Two of these grip the floor for a 3.1 kg robot vacuum, on hard floors and short rugs, so 80,000 are needed a year. The axle stands 35 mm above the floor; measured along it from the wheel's middle, outboard positive, the plastic hub has a rim from -11.1 to 13.1 whose radius grows from 30.8 to 31.05 mm, a flange of 32.8 mm radius beyond its outboard end, and a step of 23.8 mm radius inboard of the rim, with free room to -17. Each part carries 10 N, is driven with up to 0.5 N m, and must stay on the hub without slipping round.

TPU grips, resists wear and stretches, so the tyre can be moulded in one piece and pulled over the rim without glue.

- Its inside is 0.65 mm smaller in radius than the rim all along, a stretch of about 2%, which holds it against turning.
- A 2.4 mm side wall reaches down to 24 mm radius and bears on the rim's inboard face. With the hub's flange at the other end, the tyre can't creep outboard.
- The outside is 70 mm across, as the axle's height asks, and the tyre is 26.6 mm wide.
- The tread has 18 rows of three blocks, 4.5 mm square and 1.5 mm high, to bite into rugs. A thin bar, 1.1 mm high, lies between rows.
- The blocks are undercut in a mould that opens along the axle. The soft tread strips out of the cavity, so no slides are needed.

The part in FreeCAD (millimetres):

```python
"""Tyre."""

import FreeCAD as App
import Part
from FreeCAD import Vector

TYRE_D = 70
TYRE_W = 27
TREAD_ROWS = 18
TREAD_H = 1.5
BLOCK = 4.5
BLOCK_PITCH = 9.5
RIM_R, SIDEWALL_R = 31, 24

ORIGIN, AXIS_Z = Vector(0, 0, 0), Vector(0, 0, 1)


def turned(profile, start=0, angle=360):
    """Revolves corners (r, z) about z, from the start angle."""
    points = [Vector(x, 0, z) for x, z in profile]
    face = Part.Face(Part.makePolygon(points + points[:1]))
    return face.rotated(ORIGIN, AXIS_Z, start).revolve(ORIGIN, AXIS_Z, angle)


def rounded(solid, r, z, radius):
    """Fillets the circular edge of radius r at height z."""
    edges = [e for e in solid.Edges if isinstance(e.Curve, Part.Circle)
             and abs(e.Curve.Radius - r) < 1e-4 and abs(e.Curve.Center.z - z) < 1e-4]
    return solid.makeFillet(radius, edges)


w, r = TYRE_W / 2, TYRE_D / 2 - TREAD_H
tyre = turned([(SIDEWALL_R, -w + 2.4), (SIDEWALL_R, -w), (r, -w), (r, w - 0.4), (RIM_R - 0.6, w - 0.4), (RIM_R - 0.85, -w + 2.4)])
tyre = rounded(tyre, SIDEWALL_R, -w, 0.8)
tyre = rounded(tyre, r, -w, 2)
tyre = rounded(tyre, RIM_R - 0.85, -w + 2.4, 0.8)


def block(z):
    return [(r - 1, z - BLOCK / 2), (TYRE_D / 2, z - BLOCK / 2 + 0.2), (TYRE_D / 2, z + BLOCK / 2 - 0.2), (r - 1, z + BLOCK / 2)]


bar = [(r - 1, -w + 1.2), (TYRE_D / 2 - 0.4, -w + 1.8), (TYRE_D / 2 - 0.4, w - 1), (r - 1, w - 0.8)]
row = [turned(block(0.3 + k * BLOCK_PITCH), -3.7, 7.4) for k in (-1, 0, 1)]
row.append(turned(bar, 180 / TREAD_ROWS - 1.1, 2.2))
tread = [s.rotated(ORIGIN, AXIS_Z, k * 360 / TREAD_ROWS) for k in range(TREAD_ROWS) for s in row]

result = tyre.multiFuse(tread).removeSplitter()
Part.show(result)
```
